- Middle gear of three in a sealed, greased wheel drive; it passes torque on and keeps the direction of rotation.
- Datum: its own axis. Driving gear: 24 teeth, centre 46.5 mm away. Driven gear: 48 teeth, centre 64.5 mm away on the opposite side. Both are module 1.5, 20 degrees, 7 mm wide, in the same plane.
- It turns on a plain bush, 12 mm outside and 6 mm long, pressed into it.
- The case walls are 8 mm apart, the gears midway between them. Nothing else keeps this gear in place sideways.
- Peak tooth force 286 N at each mesh, so 572 N on the bush; 37 rpm, both directions.
- 480 a year. Keep it light: the crew lifts the whole machine.

The two centre distances fix 38 teeth at module 1.5, 60 mm over the tips. An idler's teeth bend both ways in every turn. At 286 N on a 7 mm face the root sees roughly 72 MPa, which case-hardened 16MnCr5 takes with a wide margin and little wear.

The case walls must guide the gear, but a full face rubbing on them would drag. Only an 18 mm hub stands out, 0.4 mm on each side. That makes 7.8 mm in all and leaves 0.1 mm a side.

To save weight, five windows are milled between radii of 10.5 and 22.5 mm. What stays is a rim 4.1 mm thick under the teeth, five spokes 4 mm wide, and a hub wall of 4.5 mm round the bush. The window corners have a 3.2 mm radius.

The low hubs lie far inside the tooth roots, so the hob passes straight across.

The part in CadQuery (millimetres):

```python
"""Arm idler."""

import math
import cadquery as cq

ARM_MODULE = 1.5
ARM_IDLER_TEETH = 38
EDGE = 0.4  # lead-in of seats and edge break of turned pieces
HUB_D = 18
HUB_EDGE = 0.1  # edge break of the low hub faces
THRUST_FACE = 0.4  # how far an idler's hub stands out
ARM_GEAR_W = 7
ARM_BUSH = (8, 12, 6)
SPOKES = 5
SPOKE_W = 4
SPOKE_R = 3.2
IDLER_WINDOWS = (10.5, 22.5)


def polar(r, angle):
    return r * math.cos(math.radians(angle)), r * math.sin(math.radians(angle))


def backlash(module):
    return max(0.06, round(0.07 * module + 0.01, 2))


def flank(module, teeth):
    """Radius and half the tooth's angle along a 20 degree involute, from root to tip."""
    pitch, involute = module * teeth / 2, lambda a: math.tan(a) - a
    base, root = pitch * math.cos(math.radians(20)), pitch - 1.25 * module
    start = max(base, root)
    radii = [start + (pitch + module - start) * (k / 4) ** 1.4 for k in range(5)]
    at_base = (math.pi * module - backlash(module)) / (4 * pitch) + involute(math.radians(20))
    return root, [(r, math.degrees(at_base - involute(math.acos(base / r)))) for r in radii]


def toothed_ring(module, teeth, z, width):
    """The gaps between the teeth, joined by a ring beyond the tips; a tooth points along +x."""
    root, side = flank(module, teeth)
    step, tip, beyond = 360 / teeth, side[-1], side[-1][0] + 0.3 * module
    foot = side[0][1]
    rim = cq.Workplane("XY", origin=(0, 0, z)).moveTo(*polar(root, -foot))
    for a in (k * step for k in range(teeth)):
        rise = [polar(r, a - half) for r, half in side]
        fall = [polar(r, a + half) for r, half in side[::-1]]
        rim = (
            rim.lineTo(*rise[0])
            .spline(rise[1:], includeCurrent=True)
            .lineTo(*polar(beyond, a - tip[1]))
            .lineTo(*polar(beyond, a + tip[1]))
            .lineTo(*fall[0])
            .spline(fall[1:], includeCurrent=True)
            .lineTo(*polar(root, a + foot))
            .threePointArc(polar(root, a + step / 2), polar(root, a + step - foot))
        )
    return rim.close().moveTo(0, 0).circle(beyond + module).extrude(width)


def spoke_window(inner, outer, long):
    """One of the windows between a gear's spokes; it lies about +x."""
    at_inner, at_outer = (
        180 / SPOKES - math.degrees(math.asin(SPOKE_W / 2 / r)) for r in (inner, outer)
    )
    return (
        cq.Workplane("XY")
        .moveTo(*polar(inner, -at_inner))
        .lineTo(*polar(outer, -at_outer))
        .threePointArc((outer, 0), polar(outer, at_outer))
        .lineTo(*polar(inner, at_inner))
        .threePointArc((inner, 0), polar(inner, -at_inner))
        .close()
        .extrude(long)
        .edges("|Z")
        .fillet(SPOKE_R)
    )


def tip_d(module, teeth):
    return module * (teeth + 2)


def make_arm_idler():
    long = ARM_GEAR_W + 2 * THRUST_FACE
    hub = cq.Workplane("XY").circle(HUB_D / 2).extrude(long).edges("%CIRCLE").chamfer(HUB_EDGE)
    gear = (
        cq.Workplane("XY", origin=(0, 0, THRUST_FACE))
        .circle(tip_d(ARM_MODULE, ARM_IDLER_TEETH) / 2)
        .extrude(ARM_GEAR_W)
        .edges("%CIRCLE")
        .chamfer(EDGE)
        .union(hub)
        .faces(">Z")
        .workplane(origin=(0, 0, long))
        .hole(ARM_BUSH[1])
        .edges(cq.selectors.RadiusNthSelector(0))
        .chamfer(EDGE)
    )
    gear = gear.cut(toothed_ring(ARM_MODULE, ARM_IDLER_TEETH, THRUST_FACE, ARM_GEAR_W))
    window = spoke_window(*IDLER_WINDOWS, long)
    for k in range(SPOKES):
        gear = gear.cut(window.rotate((0, 0, 0), (0, 0, 1), k * 360 / SPOKES))
    return gear


result = make_arm_idler()
```
